The tail roller of a belt conveyor turns on a fixed axle, which also slides to stretch and steer the belt. We need 12 axles a year. Distances run from the roller's middle to each side.

Two bearings, 17 × 35 × 10 mm, are pressed into the roller, so they must slide onto the axle. Both lie from 91 to 101 mm. The far one locates the roller; the near one needs 0.5 mm of freedom each way. The roller ends at 104 mm.

From 105 to 128.5 mm each end lies in a frame pocket 14 mm high, closed at its outer end, in which it moves 25 mm along the belt. It must not turn there. At 120 mm on each side an M8 screw, parallel to the belt, pulls the axle. One screw may be turned alone to correct the belt's drift.

The belt pulls with an estimated 600 N, shared by both sides. The surroundings are dry, apart from cleaning.

Two bearings have to slide on and stay put, and two screws need a thread, so this is a stepped axle in C45: turned, milled and zinc-plated.

The middle is 20 mm thick and forms the bearings' inner shoulders. Their seats are 16.99 mm, a sliding fit. Grooves of 16.2 mm take a circlip outside each bearing. On the far side shoulder and groove stand exactly 10 mm apart. On the near side they stand 11 mm apart, which gives the 0.5 mm each way.

From 104 mm outward, flats leave 13.8 mm of height: 0.2 mm of play in the pocket, and no turning. The ends stop at 128.3 mm, 0.2 mm short of the pockets' floors. The M8 holes run through between the flats, with 2.9 mm of metal above and below.

Each bearing's 300 N acts 24 mm inside its screw: 300 × 24 = 7,200 N mm, and on 480 mm³ that is 15 MPa.

The model, in CadQuery:

```python
"""Tail axle. The far bearing locates the roller, and the near one floats."""

import cadquery as cq

INSIDE_W = 220
RAIL_IN = INSIDE_W / 2
ROLLER_L = 208
BEARING_BORE = 17
BEARING_W = 10
SHAFT_D = 20
AXLE_NECK = BEARING_BORE - 0.01
TAIL_BEARING_Y, BEARING_FLOAT = 91, 0.5
CIRCLIP_SLOT = 1.1
CIRCLIP_GROOVE = 16.2
AXLE_FLAT = 14
POCKET_DEEP = 18.5
TAKE_UP_Y = 10
AXLE_PLAY = 0.2
TAKE_UP_THREAD = 8
AXLE_END = RAIL_IN + POCKET_DEEP - AXLE_PLAY
SIDES = (-1, 1)


def turned(*points):
    """Revolves an outline of (diameter, z) about z."""
    outline = cq.Workplane("XZ").polyline([(d / 2, z) for d, z in points]).close()
    return outline.revolve(360, (0, 0, 0), (0, 1, 0))


def axle_half(play):
    """From the shoulder to the end; the bearing has that play to shoulder and circlip."""
    shoulder, groove = TAIL_BEARING_Y - play, TAIL_BEARING_Y + BEARING_W + play
    return [(SHAFT_D, shoulder), (AXLE_NECK, shoulder), (AXLE_NECK, groove), (CIRCLIP_GROOVE, groove), (CIRCLIP_GROOVE, groove + CIRCLIP_SLOT),
            (BEARING_BORE - 0.1, groove + CIRCLIP_SLOT), (BEARING_BORE - 0.1, AXLE_END - 0.5), (BEARING_BORE - 1, AXLE_END), (0, AXLE_END)]


flat = (AXLE_FLAT - AXLE_PLAY) / 2
flats = (
    cq.Workplane("YZ")
    .rarray(flat + SHAFT_D, ROLLER_L / 2 + AXLE_END, 2, 2)
    .rect(SHAFT_D - flat, AXLE_END - ROLLER_L / 2)
    .extrude(SHAFT_D / 2, both=True)
)
take_up_holes = (
    cq.Workplane("YZ")
    .pushPoints([(0, side * (RAIL_IN + TAKE_UP_Y)) for side in SIDES])
    .circle(TAKE_UP_THREAD / 2)
    .extrude(SHAFT_D / 2, both=True)
)

axle = turned(*axle_half(0), *[(d, -z) for d, z in axle_half(BEARING_FLOAT)[::-1]])
result = axle.cut(flats).cut(take_up_holes)
```
